A glass code disc must turn with a motor shaft at 3000 rpm without wobble. This part joins the two.

Distances are from the shaft's end face, plus meaning beyond it.

- The shaft's tail is 7.98 mm in diameter, with an M3 thread in its end, 7 mm deep.
- The disc is 26 mm in diameter and 1 mm thick with a 12.2 mm bore. Its rear face is read, and must lie at +0.9 mm. While the shaft turns, the disc is shifted until its track runs true, and then fixed.
- Another part on the shaft ends at -4.3 mm.
- A fixed dust wall lies from -3.5 to -2.0 mm with a 12.5 mm opening, which this part should nearly fill.
- A circuit board begins at +3.5 mm. An M3 button head, 1.65 mm high, must fit before it.
- Light weight helps the axis accelerate. 20,000 a year are needed.

Wobble comes from the seats, so I turn the hub from 6061 aluminium bar, with the 8 mm bore, its floor and the flange's rear face, on which the disc sits, cut in one chucking before the hub is parted off. The bore covers only 4 mm of shaft, too short to align the hub by itself. The M3 screw pulls the floor flat against the shaft's end, and that face sets the squareness.

The floor is 1.4 mm thick. It puts the screw's head at 3.05 mm past the shaft's end, 0.45 mm short of the board.

A 26 mm flange, 1.5 mm thick, backs the whole disc and puts its read face at +0.9 mm. The 12 mm spigot behind it leaves the disc 0.1 mm all round to be shifted true before it is glued. In front, a neck of the same 12 mm fills the dust wall's opening to within 0.25 mm, and the flange runs 0.4 mm behind the wall.

The model, in build123d:

```python
"""Encoder hub. z counts from its open end, 4 mm before the shaft's end face, and points beyond the shaft."""

from build123d import *

FLANGE_T = 7
HOUSING_L = 50.5
PLATE_T = 5.5
HOUSING_X = FLANGE_T
PLATE_X = HOUSING_X + HOUSING_L
COVER_X = PLATE_X + PLATE_T
M3_CLEAR = 3.4
HUB_SEAT_D = 8
TAIL_END = 90.8
STEP_CHAMFER = 0.3
BRAKE_BODY_L = 17
AIR_GAP = 0.2  # in the motor's brake, whose length places the dust wall
ARMATURE_T = 2.8
DISC_T = 3
SPACER_L = AIR_GAP + ARMATURE_T + DISC_T
COUNTER_T = ARMATURE_T
POLE_X = COVER_X + BRAKE_BODY_L
COUNTER_X = POLE_X + SPACER_L
BASE_X = COUNTER_X + COUNTER_T
FACE_SEAL = 0.4
CODE_HUB_NECK, CODE_HUB_BORE_L, CODE_HUB_FLANGE_T, CODE_HUB_L = 12, 4, 1.5, 5.4
CODE_HUB_X = TAIL_END - CODE_HUB_BORE_L  # its screw draws it against the shaft's end face
CODE_HUB_FLANGE = BASE_X + FACE_SEAL - CODE_HUB_X
CODE_HUB_SEAT = CODE_HUB_FLANGE + CODE_HUB_FLANGE_T
CODE_DISC_D = 26


def half_section(points):
    """Half section of a round piece from diameter, z and, where it has one, the corner's chamfer."""
    with BuildSketch() as half:
        Polygon(*[(p[0] / 2, p[1]) for p in points], align=None)
        for d, z, *size in points:
            if size:
                chamfer(half.vertices().sort_by_distance((d / 2, z, 0))[0], size[0])
    return Plane.XZ * half.sketch


with BuildPart() as hub:
    revolve(half_section([(HUB_SEAT_D, 0, STEP_CHAMFER), (CODE_HUB_NECK, 0, STEP_CHAMFER), (CODE_HUB_NECK, CODE_HUB_FLANGE), (CODE_DISC_D, CODE_HUB_FLANGE),
                          (CODE_DISC_D, CODE_HUB_SEAT), (CODE_HUB_NECK, CODE_HUB_SEAT), (CODE_HUB_NECK, CODE_HUB_L, STEP_CHAMFER), (M3_CLEAR, CODE_HUB_L),
                          (M3_CLEAR, CODE_HUB_BORE_L), (HUB_SEAT_D, CODE_HUB_BORE_L)]), Axis.Z)

result = hub.part
```
